- Sits between the clamping nut and the outer collar of a disc cutter's arbor, and spreads the nut's force.
- Datum: the collar's outer face, 48 mm across with a 32 mm bore.
- The arbor's 32 mm part ends 0.5 mm below that face. From there an M20 thread runs to 28.5 mm above it; its last 2 mm are chamfered.
- The nut is a standard M20, 30 mm across flats and 18 mm high, and should be fully engaged.
- Clamping force: 62 kN, from 250 N m on the nut.
- Taken off at every cutter change, outdoors.
- Yearly need: 200.

The nut is narrower than the collar's bore: 30 mm against 32. Its whole force therefore lands over a hole, and the washer has to bridge it. A standard thin washer would be pushed into the bore.

A full nut, kept off the thread's end chamfer, leaves at most 28.5 - 2 - 18 = 8.5 mm for the washer; it is 8 mm thick. Shear round the 32 mm edge is then 62,000 / (3.14 x 32 x 8) = 77 MPa. Bending is the tighter case. The nut presses at a mean radius of about 12.4 mm, and the collar, whose bore is chamfered 0.5 mm, bears from 16.5 mm outward. That twists the ring with 62,000 x 4.1 / (2 x 3.14) = 40,500 N mm, and the stress at the washer's own bore is 6 x 40,500 / (10.1 x 8² x ln(24 / 10.1)) = about 430 MPa.

C45 in bar of this size yields at 370 MPa at best, so a washer made of it can take a permanent dish. The washer is therefore made of 42CrMo4, quenched and tempered, which yields at about 650 MPa, 1.5 times the stress. The bar is bought in that state, so nothing is hardened after turning. The first washers are still to be checked for dishing after tightening.

The outside is 48 mm, matching the collar. The force bears hardest beside the collar's bore; the width outside that stiffens the washer against dishing. The 20.2 mm bore slips over the thread. It is turned from bar, chamfered 0.5 mm, and zinc plated because it is handled in the wet.

The part in CadQuery (millimetres):

```python
"""Arbor washer."""

import cadquery as cq

EDGE = 0.5  # chamfer on turned edges
ARBOR_COLLAR_D = 48
ARBOR_WASHER = (20.2, ARBOR_COLLAR_D, 8)  # of 42CrMo4, quenched and tempered; C45 can dish under the nut


def ring(bore, outside, length, edge=EDGE):
    return (
        cq.Workplane("XY")
        .circle(outside / 2)
        .circle(bore / 2)
        .extrude(length)
        .faces("|Z")
        .edges()
        .chamfer(edge)
    )


washer = ring(*ARBOR_WASHER)

result = washer
```
